Nine times on each track, so 360 times a year, an M8 inductive switch has to stand upright beside a beam and sense a steel flag that passes 1 mm above its tip. The switch is 60 mm long with a threaded body and two thin nuts; its tip stands 95 mm above the holder's lower edge. Flags run in three lanes, 48, 62 and 76 mm out from the beam's face, and any holder may serve any lane. The beam offers two M5 threads, 10 and 35 mm above that lower edge, and a careless knock may bring 50 N on the switch.

One bracket for all three lanes saves two variants, so the switch sits in a slot instead of a hole. The slot is 8.5 mm wide and reaches 1 mm past the outer lanes.

The holder is an angle, laser-cut from 5 mm S235, bent once and powder coated. It is 30 mm wide and 60 mm high, and its arm reaches 90 mm from the beam. That leaves nearly 9 mm of metal beyond the slot and 10.75 mm on each side, which the nuts bear on. The switch's thread sets the 1 mm gap; the nuts above and below the arm lock it.

A 50 N knock in the outer lane bends the arm at its root: 50 x 71 / (30 x 5² / 6) = 28 MPa, so the gap survives. Two 5.5 mm holes, 25 mm apart, keep the angle from turning on the beam.

The model, in FreeCAD:

```python
"""Switch holder."""

import FreeCAD as App
import Part
from FreeCAD import Vector

LEFT = Vector(-1, 0, 0)
TUBE = 100
RAIL_X = 125
BEAM_SIDE = RAIL_X + TUBE / 2
BRACKET_T = 5
LANE_PITCH = 14
FIRST_LANE = -223
SWITCH_D = 8
HOLDER_W, HOLDER_REACH, HOLDER_ZS, HOLDER_SCREW_ZS = 30, 90, (255, 315), (265, 290)


def folded(corners, t):
    """The section of a sheet whose middle runs through the corners, bent to an inside radius of one thickness."""
    start, bend, end = corners
    u = (start - bend).normalize()
    v = (end - bend).normalize()
    diagonal = (u + v).normalize()
    centre = bend + (u + v) * (1.5 * t)
    inside, outside = t, 2 * t
    a, b = start - v * (t / 2), centre - v * outside
    c, d = centre - u * outside, end - u * (t / 2)
    e, f = end + u * (t / 2), centre - u * inside
    g, h = centre - v * inside, start + v * (t / 2)
    edges = [
        Part.LineSegment(a, b).toShape(),
        Part.Arc(b, centre - diagonal * outside, c).toShape(),
        Part.LineSegment(c, d).toShape(),
        Part.LineSegment(d, e).toShape(),
        Part.LineSegment(e, f).toShape(),
        Part.Arc(f, centre - diagonal * inside, g).toShape(),
        Part.LineSegment(g, h).toShape(),
        Part.LineSegment(h, a).toShape(),
    ]
    return Part.Face(Part.Wire(edges))


def slot(centre, pitch, d):
    x, r = Vector(pitch / 2, 0, 0), Vector(0, d / 2, 0)
    tip = Vector(pitch / 2 + d / 2, 0, 0)
    edges = [
        Part.LineSegment(centre - x - r, centre + x - r).toShape(),
        Part.Arc(centre + x - r, centre + tip, centre + x + r).toShape(),
        Part.LineSegment(centre + x + r, centre - x + r).toShape(),
        Part.Arc(centre - x + r, centre - tip, centre - x - r).toShape(),
    ]
    return Part.Face(Part.Wire(edges))


top = HOLDER_ZS[1] - HOLDER_ZS[0] - BRACKET_T / 2
y = -HOLDER_W / 2
corners = [Vector(-BRACKET_T / 2, y, 0), Vector(-BRACKET_T / 2, y, top), Vector(-HOLDER_REACH, y, top)]
holder = folded(corners, BRACKET_T).extrude(Vector(0, HOLDER_W, 0))

slot_centre = Vector(FIRST_LANE - LANE_PITCH + BEAM_SIDE, 0, top - BRACKET_T)
holder = holder.cut(slot(slot_centre, 2 * LANE_PITCH + 2, SWITCH_D + 0.5).extrude(Vector(0, 0, 2 * BRACKET_T)))

for z in HOLDER_SCREW_ZS:
    holder = holder.cut(Part.makeCylinder(5.5 / 2, BRACKET_T, Vector(0, 0, z - HOLDER_ZS[0]), LEFT))

result = holder
Part.show(result)
```
